A vehicle's control cabinet needs a top that also forms its back and gives the operator panel a sloping seat.

Sizes are in mm from the vehicle's middle and the floor; ahead is toward the front.

- The roof is at 810 and the deck behind the cabinet at 540. The cabinet runs from 215 to 500 ahead and is 550 wide, with front corners of radius 50. Its side walls will be cut to suit.
- The front door's opening ends at height 680.
- A robot arm's round seat, radius 105, stands in the roof, 199 ahead on the centre line. A pedestal of radius 106.5 runs below it to the deck. Neither may touch the hood; the welded body may be 3 out of place.
- The panel is 490 × 188, with parts behind it within 460 × 140. It takes six M4 screws, at 0 and ±228 across and ±82 along the slope.
- A cable bush and an antenna each need a hole of about 22.
- Yearly need: 100.

Slope, roof and back wall are one 1.5 mm steel blank with two folds, so no seam lies across the top.

The arm's seat, with its 3 mm gap, reaches 307 mm ahead, so the ridge is put at 312 mm. From there the face falls at 27.5° to the front. That makes it 212 mm long and leaves 12 mm above and below the 188 mm panel. The front edge comes out at 712 mm, clear of the door.

The panel's opening is 460 × 140 mm, which leaves a seat all round with holes for six press-in M4 nuts.

The roof is cut to a radius of 108 mm round the arm's seat. The back wall is open for 109.5 mm each side of the centre line, 3 mm clear of the pedestal. The cable hole is in the roof, and the antenna's is in the back wall.

The model, in build123d:

```python
"""Hood."""

import math
from functools import cache
from build123d import *

def sin(degrees):
    return math.sin(math.radians(degrees))


def cos(degrees):
    return math.cos(math.radians(degrees))


def tan(degrees):
    return math.tan(math.radians(degrees))


def grid(xs, ys):
    return [(x, y) for y in ys for x in xs]


def both(v):
    return (-v, v)


CLINCH = {4: (5.4, 7.9, 2), 5: (6.4, 8.7, 2), 6: (8.7, 11, 4)}  # hole, body, height
WIDTH = 550
LENGTH = 1000
CORNER = 50
SKIN = 1.5
DECK_Z = 540
ROOF_Z = 810
CABINET_Y, RIDGE_Y, SLOPE = -215, -312, 27.5
WELD_PLAY = 3  # what a weldment may be off: the gap wherever the welded body meets what the welded frame carries
PANEL = (490, 188)
PANEL_S = 106
PANEL_SCREWS = grid((-228, 0, 228), both(82))
SWITCH_HOLE = 22.4
ARM_Y, FOOT_R = -199, 105
PEDESTAL_R = FOOT_R + SKIN
GROMMET_AT, GROMMET_HOLE = (250, -240), 22
ANTENNA_AT = (-190, 740)  # on the cabinet's back


def outline(points, plane=Plane.XY):
    """A sketch through corners (u, v); a third number rounds that corner."""
    with BuildSketch(plane) as sketch:
        Polygon(*[p[:2] for p in points], align=None)
        for u, v, r in (p for p in points if len(p) > 2):
            fillet(sketch.vertices().sort_by_distance((u, v, 0))[0], r)
    return sketch.sketch


def block(x, y, z, mode=Mode.ADD):
    """A box between the limits x, y and z."""
    with Locations(tuple(sum(v) / 2 for v in (x, y, z))):
        Box(*(abs(v[1] - v[0]) for v in (x, y, z)), mode=mode)


def folded(line, t, r, plane):
    """The section of a sheet that is bent along its middle line, with inside radius r."""
    ways = [(Vector(b) - Vector(a)).normalized() for a, b in zip(line, line[1:])]
    sides = []
    for side in (1, -1):
        sides.append([])
        for p, a, b in zip(line, ways[:1] + ways, ways + ways[-1:]):
            q = Vector(p) + Vector(-a.Y - b.Y, a.X + b.X) * (side * t / 2 / (1 + a.dot(b)))
            turn = a.cross(b).Z * side
            sides[-1].append((q.X, q.Y) if abs(turn) < 1e-6 else (q.X, q.Y, r if turn > 0 else r + t))
    return outline(sides[1] + sides[0][::-1], plane)


def holes(points, d, plane=Plane.XY, depth=None):
    """Holes into the plane, or right through."""
    with Locations(plane), Locations(*points):
        Hole(d / 2, depth)


HALF_W, HALF_L = WIDTH / 2, LENGTH / 2
SLOPED = Plane((0, RIDGE_Y, ROOF_Z), (1, 0, 0), (0, -sin(SLOPE), cos(SLOPE)))  # the hood's face; y runs up the slope
HOOD_RUN = (HALF_L + RIDGE_Y - 0.1) / cos(SLOPE)
HOOD_LINE = [tuple(SLOPED.from_local_coords((0, -HOOD_RUN, -SKIN / 2)))[1:], (RIDGE_Y + SKIN / 2 * tan(SLOPE / 2), ROOF_Z - SKIN / 2), (CABINET_Y - SKIN / 2, ROOF_Z - SKIN / 2), (CABINET_Y - SKIN / 2, DECK_Z)]


@cache
def make_hood():
    """Slope, roof and back wall of the cabinet. It clears the arm's foot, so that the body lifts off the wheels with the arm standing."""
    with BuildPart() as hood:
        extrude(folded(HOOD_LINE, SKIN, SKIN, Plane.YZ), HALF_W, both=True)
        block(both(PEDESTAL_R + WELD_PLAY), (CABINET_Y - 3 * SKIN, 0), (0, ROOF_Z), Mode.SUBTRACT)
        with BuildSketch(SLOPED):
            with Locations((0, CORNER / cos(SLOPE) - HOOD_RUN)):
                Rectangle(WIDTH + 2, 2 * CORNER, align=(Align.CENTER, Align.MAX))
                Rectangle(WIDTH - 2 * CORNER, 4 * CORNER, mode=Mode.SUBTRACT)
                with Locations(*grid(both(HALF_W - CORNER), (0,))):
                    Ellipse(CORNER, CORNER / cos(SLOPE), mode=Mode.SUBTRACT)
            with Locations((0, -PANEL_S)):
                RectangleRounded(PANEL[0] - 30, PANEL[1] - 48, 8)
                with Locations(*PANEL_SCREWS):
                    Circle(CLINCH[4][0] / 2)
        extrude(amount=-SKIN, mode=Mode.SUBTRACT)
        with BuildSketch(Plane.XY.offset(ROOF_Z)):
            with Locations((0, ARM_Y)):
                Circle(FOOT_R + WELD_PLAY)
            with Locations(GROMMET_AT):
                Circle(GROMMET_HOLE / 2)
        extrude(amount=-SKIN, mode=Mode.SUBTRACT)
        holes([ANTENNA_AT], SWITCH_HOLE, Plane.XZ.offset(SKIN - CABINET_Y), SKIN)
    return hood.part


result = make_hood()
```
